The operator's panel sits on a post above the machine. We need its housing, open at the front, where a separate door 10 mm thick is screwed to bars welded inside.

What it carries or meets:
- Post: 80 mm flange under the floor, three M6 on a 60 mm circle; cables come up through a 26 mm bore.
- Fan: 92 mm square, 25 deep, holes on an 82.5 square, 88 mm opening, on the back.
- Beacon: 22 mm unit on top, 20 mm deep inside.
- Door units: touch panel 128 x 102 mm above a row of three 22 mm buttons. The buttons reach 45 mm behind the door's face.

Everything inside gives off about 10 W. Indoor use, 20 boxes a year.

The door sets the face: a 102 mm high panel above a row of buttons fits 180 x 160 mm. Depth is 112 mm. The back and fan take 26.5 mm and the buttons 35 mm behind the door, so about 50 mm stays free for the cables that rise in the middle.

The housing is one blank of 1.5 mm DC01, cut with all its openings and folded into a tray. The four corners keep a 0.3 mm seam, so the sides don't collide when they are folded.

The fan's opening is in the middle of the back. Four slots, 70 x 6 mm, let the air through the floor. They lie 53 mm and more from the post's axis, outside the 40 mm radius of its flange, which would otherwise cover them. A 22.3 mm hole in the roof takes the beacon.

The model, in CadQuery:

```python
"""Control box.

The origin is on the post's axis, at the underside of the floor. The open front faces +y: the way called BACK here points to the door,
and FRONT points to the fan's side.
"""

import cadquery as cq

SIDES = (-1, 1)
CLEAR = {4: 4.5, 6: 6.6}
MAST_D = 30
MAST_WALL = 2
BOX_L = 180
BOX_Y = (-61, 51)
BOX_H = 160
BOX_T = 1.5
BOX_SEAM = 0.3  # gap at a folded box's corners
FAN_HOLES = 82.5
FAN_OPENING = 88
BUTTON_D = 22


def both(size):
    return (-size, size)


def block(x, y, z):
    """A box between these limits."""
    return cq.Workplane("XY", origin=(min(x), min(y), min(z))).box(
        abs(x[1] - x[0]), abs(y[1] - y[0]), abs(z[1] - z[0]), centered=False
    )


def tray(long, high, depth):
    """A folded box that stands on z = 0 and is open toward +y."""
    t, x, (y0, y1) = BOX_T, long / 2, depth
    flat_x, flat_z, y = x - 2 * t, (2 * t, high - 2 * t), y0 + 2 * t

    # back and side walls, with their bends
    walls = block(both(x), depth, flat_z).edges("|Z and <Y").fillet(2 * t)
    walls = walls.cut(block(both(x - t), (y0 + t, y1), flat_z).edges("|Z and <Y").fillet(t))

    # back, floor and top, with their bends
    floors = block(both(flat_x), depth, (0, high)).edges("|X and <Y").fillet(2 * t)
    floors = floors.cut(block(both(flat_x), (y0 + t, y1), (t, high - t)).edges("|X and <Y").fillet(t))

    body = walls.union(floors)

    # beyond the bends, the walls reach out to the seams
    for s in SIDES:
        body = body.union(block((s * (x - t), s * x), (y + t, y1), (t + BOX_SEAM, high - t - BOX_SEAM)))
    for z in (0, high - t):
        body = body.union(block(both(x - t), (y + t, y1), (z, z + t)))
    return body


BOX_VENTS = [(x, -5) for x in (-68, -56, 56, 68)]  # air outlets in the floor

t, y0 = BOX_T, BOX_Y[0]
back = cq.Workplane("XZ", origin=(0, y0, BOX_H / 2))
floor = cq.Workplane("XY")
top = cq.Workplane("XY", origin=(0, 0, BOX_H))

box = (
    tray(BOX_L, BOX_H, BOX_Y)
    .cut(back.circle(FAN_OPENING / 2).extrude(-t))
    .cut(back.rarray(FAN_HOLES, FAN_HOLES, 2, 2).circle(CLEAR[4] / 2).extrude(-t))
    .cut(top.circle((BUTTON_D + 0.3) / 2).extrude(-t))
    .cut(floor.circle(MAST_D / 2 - MAST_WALL).extrude(t))
    .cut(floor.polarArray(30, 30, 360, 3).circle(CLEAR[6] / 2).extrude(t))
    .cut(floor.pushPoints(BOX_VENTS).slot2D(70, 6, 90).extrude(t))
)

result = box
```
